- Joins the tops of two upright guide posts in a sprung wheel suspension and is the upper seat of their springs.
- Datum: midway between the posts.
- Posts: 25 mm diameter, at ±165 mm, each with an M10 thread in its top.
- Springs: round each post, 6 mm wire, 49 mm mean diameter, 505 N as fitted and 616 N at full travel.
- A 40 mm bush on each post strikes the underside at the end of travel.
- An M12 jack screw passes at +125 mm. Its head pulls down with 1.5 kN when the wheel is held off the floor.
- On some copies a cable saddle sits on top, with two M5 screws at ±27 mm.
- Under a cover, in dust.
- 200 a year.

The springs press right beside the posts, so they hardly bend this part. The jack screw does. With 1.5 kN acting 40 mm from a post, the moment is about 53 Nm. A 50 × 10 mm section, less the 13.5 mm hole, has 608 mm³ of section modulus, which gives 87 N/mm². S235 is enough.

I cut it by laser as a plain bar with round ends, 380 mm long. The 50 mm width just covers the springs' 49 mm mean diameter, and the end radius follows the coil. Two 11 mm holes take the post screws. Bolting both post tops to one stiff bar makes the posts share side loads. Every copy gets the two M5 threads for a saddle, so there is only one part to stock. It is zinc plated.

The model, in build123d:

```python
"""Bridge."""

from build123d import *

CLEAR = {3: 3.4, 4: 4.5, 5: 5.5, 6: 6.6, 8: 9, 10: 11, 12: 13.5}
POST_X = 165
BRIDGE_W = 50
BRIDGE_T = 10
JACK_X = 125  # the jack screw's head ends the wheel's droop; run in further, the screw helps to hold the wheel off the floor
SADDLE_SCREW_X = 27


def holes(diameter, places, depth=None):
    with Locations(*places):
        Hole(diameter / 2, depth)


SADDLE_SCREWS = [(-SADDLE_SCREW_X, 0), (SADDLE_SCREW_X, 0)]

with BuildPart() as bridge:
    with BuildSketch():
        SlotCenterToCenter(2 * POST_X, BRIDGE_W)
    extrude(amount=BRIDGE_T)
    holes(CLEAR[10], [(-POST_X, 0), (POST_X, 0)])
    holes(CLEAR[12], [(JACK_X, 0)])
    holes(5, SADDLE_SCREWS)

result = bridge.part
```
